The forearm of a table-top humanoid is a servo with a hand fixed to its tail. The hand does not grip; it pushes, waves and carries a small load tied to it.

Distances are in mm along the forearm from the elbow axis, which runs across it.

- Servo case: 40.5 between end faces, 20 thick, tail ending at 30.
- M2 threads in both end faces at 21 (7 either side of the centre line) and at 28.
- A bracket of 11 mm radius swings round the axis, outside the end faces.
- The fingers should reach at least 75.
- Load: 0.1 kg at the fingers. If the hand is blocked, the servo stalls at 1.7 N m.
- It should read as a hand with thumb and fingers from across a classroom, with no loose prongs to catch or bend in a fall.
- One shape for left and right, 2,000 a year.

I fold the hand from 1 mm 5052-H32, laser-cut, as a back with two cheeks that clasp the servo's end faces. The cheeks are 40.9 mm apart inside and take all three screws a side. They start 13 mm from the axis, 2 mm clear of the swinging bracket.

Each cheek runs on into an 8 mm wide thumb. With one on either side the hand is symmetrical, and one shape serves both arms. The back ends in four fingers, curled by two 45° bends and reaching 85 mm. Separate prongs would bend in falls, so the fingers are parted only by three closed slots, with a 2.5 mm bar joining their tips.

A thumb that stood free for 20 mm, from 44 to 64, would be a loose prong too: 13 N across its tip would bend it for good (8 mm × 1² ÷ 6 × 190 MPa ÷ 20 mm). So the cheeks and their bends run on to 64 mm, with the back widening only beyond them, and each thumb is parted from the palm by a closed slot, 6 mm wide, that stops 5 mm short of the tip. The bar left there ties the tip to the palm. It is five times as stiff as the thumb (5 mm ÷ 10³ against 8 mm ÷ 20³), so it carries five sixths of a push and yields first, at 16 N (5 mm × 1² ÷ 6 × 190 MPa ÷ 10 mm). Together they take about 19 N (16 N × 6 ÷ 5) before anything bends for good.

The worst load is a blocked hand: 1.7 N m ÷ 85 mm = 20 N at the fingers. The weakest section is just past the cheeks, where the round hole in the back leaves 32 mm of sheet. There 20 N × 21 mm gives about 79 MPa, under the sheet's yield of about 190.

The model, in CadQuery:

```python
"""Hand. The back of the hand on z = 0, with y running out from the elbow axis: two thumbed cheeks and four curled fingers."""

import math
import cadquery as cq

T = 1  # thickness of the sheet
BEND_R = 1  # inside radius of every bend
CORNER = T + BEND_R  # from a square bend's outer face to where the flat begins
BRAKE_FIT = 0.2
M2_CLEAR = 2.4
SERVO_W = 20
SERVO_H = 40.5
MOUNT_AT = 21
BOLT_R = 7
MOUNT_HOLES = [(MOUNT_AT, BOLT_R), (MOUNT_AT, -BOLT_R), (MOUNT_AT + BOLT_R, 0)]
BRAKE_SPAN = SERVO_H + 2 * BRAKE_FIT  # inside, from cheek to cheek
SPARE_D = 2
HAND_ROOT, HAND_BACK_FROM, PALM_END, KNUCKLE = 13, 29, 64, 70
HAND_BACK, HAND_W = 12, 42
THUMB_W, THUMB_ROOT, THUMB_BAR = 8, 44, 5  # the bar ties each thumb's tip to the palm, past a closed slot
FINGER_ANGLE, FINGER_L, FINGER_TIP_L = 45, 18, 8
FINGER_SLOT_W, FINGER_PITCH, FINGER_BAR = 6, 11.5, 2.5
HAND_WINDOW = [(9.5, 35.5), (9.5, 48), (0, 55)]
HAND_HOLE_AT, HAND_HOLE_D = 63, 7


def both_sides(half):
    """The points of a right half, followed by their mirror images."""
    return [*half, *[(-x, y) for x, y in reversed(half) if x]]


def on_bend(axis, radius, angle):
    """The point of a bend at that angle, counted from straight below its axis."""
    a = math.radians(angle)
    return (axis[0] + radius * math.sin(a), axis[1] - radius * math.cos(a))


def finger_slots(length):
    """The slots between the fingers, centred on a bend and ending a bar's width short of the flat's far edge."""
    return (
        cq.Sketch()
        .rarray(FINGER_PITCH, 1, 3, 1)
        .rect(FINGER_SLOT_W, 2 * (length - FINGER_BAR))
        .reset()
        .vertices()
        .fillet(0.8)
    )


half, root, rim = BRAKE_SPAN / 2 - BEND_R, CORNER - HAND_BACK, SERVO_W / 2

# back of the hand
window = cq.Workplane("XY").polyline(both_sides(HAND_WINDOW)).close().extrude(T).edges("|Z").fillet(0.8)
back = (
    cq.Workplane("XY")
    .polyline(both_sides([(half, HAND_BACK_FROM), (half, PALM_END + T), (HAND_W / 2, PALM_END + T + CORNER), (HAND_W / 2, KNUCKLE)]))
    .close()
    .extrude(T)
    .cut(window)
    .cut(cq.Workplane("XY").center(0, HAND_HOLE_AT).circle(HAND_HOLE_D / 2).extrude(T))
)

# cheek, with its thumb
cheek_plane = cq.Plane(origin=(BRAKE_SPAN / 2, 0, HAND_BACK), xDir=(0, 1, 0), normal=(1, 0, 0))
slot_end = PALM_END - THUMB_BAR
thumb_slot = (
    cq.Workplane(cheek_plane)
    .center((THUMB_ROOT + slot_end) / 2, rim - THUMB_W - FINGER_SLOT_W / 2)
    .rect(slot_end - THUMB_ROOT, FINGER_SLOT_W)
    .extrude(T)
    .edges("|X")
    .fillet(0.8)
)
mount_holes = cq.Workplane(cheek_plane).pushPoints(MOUNT_HOLES).circle(M2_CLEAR / 2).extrude(T)
spare_holes = (
    cq.Workplane(cheek_plane)
    .pushPoints([(HAND_BACK_FROM, BOLT_R), (HAND_BACK_FROM, -BOLT_R)])
    .circle(SPARE_D / 2)
    .extrude(T)
)
cheek_bend = (
    cq.Workplane("XZ", origin=(half, PALM_END, CORNER))
    .moveTo(0, -CORNER)
    .threePointArc(on_bend((0, 0), CORNER, 45), (CORNER, 0))
    .lineTo(BEND_R, 0)
    .threePointArc(on_bend((0, 0), BEND_R, 45), (0, -BEND_R))
    .close()
    .extrude(PALM_END - HAND_BACK_FROM)
)
cheek = (
    cq.Workplane(cheek_plane)
    .polyline([(HAND_ROOT, root), (PALM_END, root), (PALM_END, rim), (HAND_ROOT, rim)])
    .close()
    .extrude(T)
    .edges("|X and <Y")
    .fillet(1)
    .edges("|X and >Y and >Z")
    .fillet(THUMB_W / 2)
    .cut(thumb_slot)
    .cut(mount_holes)
    .cut(spare_holes)
    .union(cheek_bend)
)

# fingers, bent at the knuckles and again at the tips
a = math.radians(FINGER_ANGLE)
knuckle = (KNUCKLE, CORNER)
joint = (KNUCKLE + FINGER_L * math.cos(a), CORNER + FINGER_L * math.sin(a))
tip_z = joint[1] + FINGER_TIP_L
fingers = (
    cq.Workplane("YZ")
    .moveTo(KNUCKLE, 0)
    .threePointArc(on_bend(knuckle, CORNER, FINGER_ANGLE / 2), on_bend(knuckle, CORNER, FINGER_ANGLE))
    .lineTo(*on_bend(joint, CORNER, FINGER_ANGLE))
    .threePointArc(on_bend(joint, CORNER, 1.5 * FINGER_ANGLE), on_bend(joint, CORNER, 2 * FINGER_ANGLE))
    .lineTo(joint[0] + CORNER, tip_z)
    .lineTo(joint[0] + BEND_R, tip_z)
    .lineTo(*on_bend(joint, BEND_R, 2 * FINGER_ANGLE))
    .threePointArc(on_bend(joint, BEND_R, 1.5 * FINGER_ANGLE), on_bend(joint, BEND_R, FINGER_ANGLE))
    .lineTo(*on_bend(knuckle, BEND_R, FINGER_ANGLE))
    .threePointArc(on_bend(knuckle, BEND_R, FINGER_ANGLE / 2), (KNUCKLE, T))
    .close()
    .extrude(HAND_W / 2, both=True)
    .edges("|Y and >Z")
    .fillet(1)
)

# each slot is cut as deep as the bend's axis, so that the two meet across the bend
finger_plane = cq.Plane(
    origin=(0, *on_bend(joint, CORNER, FINGER_ANGLE)),
    xDir=(1, 0, 0),
    normal=(0, -math.sin(a), math.cos(a)),
)
fingers = fingers.cut(cq.Workplane(finger_plane).placeSketch(finger_slots(FINGER_L)).extrude(CORNER))
fingers = fingers.cut(
    cq.Workplane("XZ", origin=(0, joint[0] + CORNER, joint[1]))
    .placeSketch(finger_slots(FINGER_TIP_L))
    .extrude(CORNER)
)

result = back.union(cheek).union(cheek.mirror("YZ")).union(fingers)
```
